The belt that turns a wafer robot's wrist could creep down off its toothed hub, and something must stop it. The hub is aluminium, with tooth tips 62.5 mm across and a recess in its underside 48 mm wide and 3 mm deep; the tooth grooves run out through that underside.

Only 1.5 mm lies between the underside and the link's floor. A fixed flange 41 mm across stands in the middle and reaches 0.5 mm up into the recess. The belt's back runs at 66.3 mm diameter, in a chamber 67.9 mm wide. The belt leans on the stop lightly; the joint swings 80° each way. 300 pieces a year are wanted, and they are not taken off again.

With 1.5 mm of height there is no room for screw heads, so this is a ring pressed into the hub, turned from 6061 bar.

Its disc is 1 mm thick and leaves 0.5 mm over the link's floor. It is 66 mm across, which supports the belt over nearly its whole thickness and clears the chamber by about 1 mm. The 43 mm bore passes round the fixed flange with 1 mm to spare.

The collar is 48.08 mm across in a 48 mm recess. This strains ring and hub together by 0.08 / 48 = 0.17 %, at most 115 MPa in either, well under the alloy's yield. It is 2.8 mm long in a 3 mm recess, so the disc seats on the hub's face before the collar touches bottom. A chamfer leads it in.

The part in build123d (millimetres):

```python
"""Wrist flange."""

from build123d import *

WRIST_RIM = 66
ELBOW_RING, WRIST_RING, BELT_RING_T, BELT_RING_SEAT = (24.5, 28, 41, 0.05), (43, 48, WRIST_RIM, 0.08), 1, 3  # the hubs' lower flanges, pressed in: bore, seat, rim, interference


def broken(section):
    """Radius and height of each corner of a turned section, given as (diameter, height) or (diameter, height, chamfer)."""
    points = [Vector(p[0] / 2, p[1]) for p in section]
    corners = []
    for k, (point, given) in enumerate(zip(points, section)):
        beside = (points[k - 1], points[(k + 1) % len(points)])
        corners += [point + (other - point).normalized() * given[2] for other in beside] if len(given) > 2 else [point]
    return [(p.X, p.Y) for p in corners]


def half_section(section):
    return Face(Wire.make_polygon([(r, 0, z) for r, z in broken(section)]))


ELBOW_RING_SECTION, WRIST_RING_SECTION = (
    [(bore, -BELT_RING_T), (rim, -BELT_RING_T), (rim, 0, 0.3), (seat + tight, 0), (seat + tight, BELT_RING_SEAT - 0.2, 0.3), (bore, BELT_RING_SEAT - 0.2)] for bore, seat, rim, tight in (ELBOW_RING, WRIST_RING))

with BuildPart() as ring:
    revolve(half_section(WRIST_RING_SECTION), Axis.Z)

result = ring.part
```
